- Lower seat for the coil spring of a small shock absorber. The owner must be able to take it off and change the spring with the shock's end still screwed to its shaft.
- Datum: the top face of that end, 6 mm across, from which the 3 mm shaft rises.
- Spring: 18.4 mm outside, 1.4 mm wire, standing 2 mm above the datum.
- A rubber bump stop, 8 mm across and 4 mm high, grips the shaft and rests on this part too. It can be pushed up by hand.
- Load: up to 146 N through the bump stop on a hard landing.
- It must stay on while the shock works in mud and water.
- Four per truck, 80,000 a year.

A closed ring could not leave the shaft, so the cup has a slot 3.1 mm wide from its centre to its rim. The slot alone would let it escape in use. A skirt therefore reaches 2 mm down round the shock's 6 mm end, which cannot pass the slot. To remove the cup, the owner pushes spring and bump stop up, lifts the cup 2 mm and slides it sideways.

The flange is 2 mm thick and 19.2 mm across, so it supports the whole wire. A ring 2.5 mm high, 15.4 mm across at its foot, centres the spring, whose inside is 15.6 mm. The bump stop fits inside that ring.

On landing, 146 N passes through to the shock's end over about 15 mm², or 10 MPa. Plain nylon carries that. All features draw along the shaft, so a two-part injection mould makes it.

CAD program (CadQuery, mm):

```python
"""Spring cup. Its socket sits on the shock's lower end; lifted off that, it slips away sideways and frees the spring."""

from math import radians, tan
import cadquery as cq

DRAFT = 1

# (radius, height)
profile = [(1.6, 0), (3.1, 0), (3.15, -2), (4.5, -2), (4.55, 0), (9.6, 0), (9.6, 2), (7.7, 2), (7.6, 4.5), (6.5, 4.5), (6.4, 2), (1.6, 2)]
cup = cq.Workplane("XZ").polyline(profile).close().revolve(360, (0, 0, 0), (0, 1, 0))

# The side slot is narrowest at z = 0 and widens by the draft both ways
low = 1.55 + 2 * tan(radians(DRAFT))
high = 1.55 + 4.5 * tan(radians(DRAFT))
slot = (
    cq.Workplane("YZ")
    .polyline([(-low, -2), (low, -2), (1.55, 0), (high, 4.5), (-high, 4.5), (-1.55, 0)])
    .close()
    .extrude(11)
)

result = cup.cut(slot)
```
